Design the spring that lifts a channel nut against the channel's lips until its bolt is fitted. Measure from the bolt axis and the nut's flat underside.

The nut is 14.3 mm wide and has a blind slot for the spring's end at x = 6.8. The slot starts at the nut's side, y = −7.15, and is 1.6 deep, 1.3 mm wide at the mouth and 1.0 at its floor, before R0.2 rounding at both. It ends in a 45° ramp that blends into the underside at y = 0 with R1.5. The slot's walls will be closed over whatever lies in it.

Below, the channel floor is 5.05 mm away when the nut is seated. In the shallowest channel the nut must be pressed to 2.1 mm from the floor, with 30 N at most. Nut and spring, 23 g, must not slide down an upright channel.

A 6.35 mm bolt comes down the axis. The nut is turned 90° clockwise, seen from above, with the spring rubbing on the floor. The channel's mouth is 17.4 mm wide. Indoors, occasional condensation; 500,000 a year.

Height decides this spring: it must close below 2.1 mm yet still push at 5.05. A straight coil of 2.5 turns stacks three wires or more, so I let the turns narrow from 14.2 to 9.8 mm outside and nest. In 1.0 mm wire they close to 2.0 mm; 1.1 mm wire would close to 2.2, which is 0.1 too high.

Free height is 6.4 mm, which leaves 1.35 mm of squeeze when seated, an estimated 4.5 N. Fully pressed I expect about 25 N. Both need testing.

The first three quarters of a turn lie flat on the nut, and a flat quarter turn forms the foot. Left-hand winding makes the cut end trail as the nut turns. The 7.8 mm bore clears the bolt by 0.7 mm a side.

A straight leg lies in the slot, and its 45° crank rests on the ramp, which centres the coil. A wire former makes it all in one cycle from spring steel, which is then stress relieved, zinc plated and baked.

The part in CadQuery (millimetres):

```python
"""Spring."""

from math import cos, pi, radians, sin, tan
import cadquery as cq

WIDTH = 14.3
SLOT_X, SLOT_DEPTH = 6.8, 1.6
WIRE_D = 1.0
CRANK_R, CRANK_ANGLE = 2, 45  # the leg steps down out of the slot, whose ramped end stops it
PITCH = 3.6
COIL = (  # radius, degrees, pitch; the turns nest, and close to two wires
    (6.6, 180, 0),  # flat seat against the nut
    (6.0, 90, 0),
    (6.0, 90, PITCH),
    (5.3, 180, PITCH),
    (4.7, 180, PITCH),
    (4.4, 90, PITCH),
    (4.4, 90, 0),  # flat foot
)
LEG_Z = SLOT_DEPTH - WIRE_D / 2
CRANK_SETBACK = 2 * CRANK_R * tan(radians(CRANK_ANGLE / 2))
RAMP_L = SLOT_DEPTH / sin(radians(CRANK_ANGLE)) - CRANK_SETBACK
LEG_L = WIDTH / 2 - SLOT_DEPTH / tan(radians(CRANK_ANGLE)) - CRANK_SETBACK

crank = (CRANK_R * sin(radians(CRANK_ANGLE)), -CRANK_R * (1 - cos(radians(CRANK_ANGLE))))
leg = (
    cq.Workplane("YZ", origin=(SLOT_X, 0, 0))
    .moveTo(-WIDTH / 2, LEG_Z)
    .hLine(LEG_L)
    .tangentArcPoint(crank)
    .polarLine(RAMP_L, -CRANK_ANGLE)
    .tangentArcPoint(crank)
    .wire()
    .val()
)

eighths = [(radius, pitch) for radius, arc, pitch in COIL for _ in range(arc // 45)]
coil = []
at, heading, outward = cq.Vector(SLOT_X, 0, -WIRE_D / 2), cq.Vector(0, 1, 0), cq.Vector(1, 0, 0)
for i, (radius, pitch) in enumerate(eighths):
    next_pitch = eighths[min(i + 1, len(eighths) - 1)][1]
    centre = at - outward * radius - cq.Vector(0, 0, pitch / 8)
    angle = radians(45 * (i + 1))
    outward = cq.Vector(cos(angle), sin(angle), 0)
    leaving = cq.Vector(
        -radius * sin(angle), radius * cos(angle), -min(pitch, next_pitch) / (2 * pi)
    )
    end = centre + outward * radius
    coil.append(cq.Edge.makeSpline([at, end], tangents=[heading, leaving]))
    at, heading = end, leaving

spring = (
    cq.Workplane("ZX", origin=(SLOT_X, -WIDTH / 2, LEG_Z))
    .circle(WIRE_D / 2)
    .sweep(cq.Wire.assembleEdges(leg.Edges() + coil), transition="transformed")
)

result = spring
```
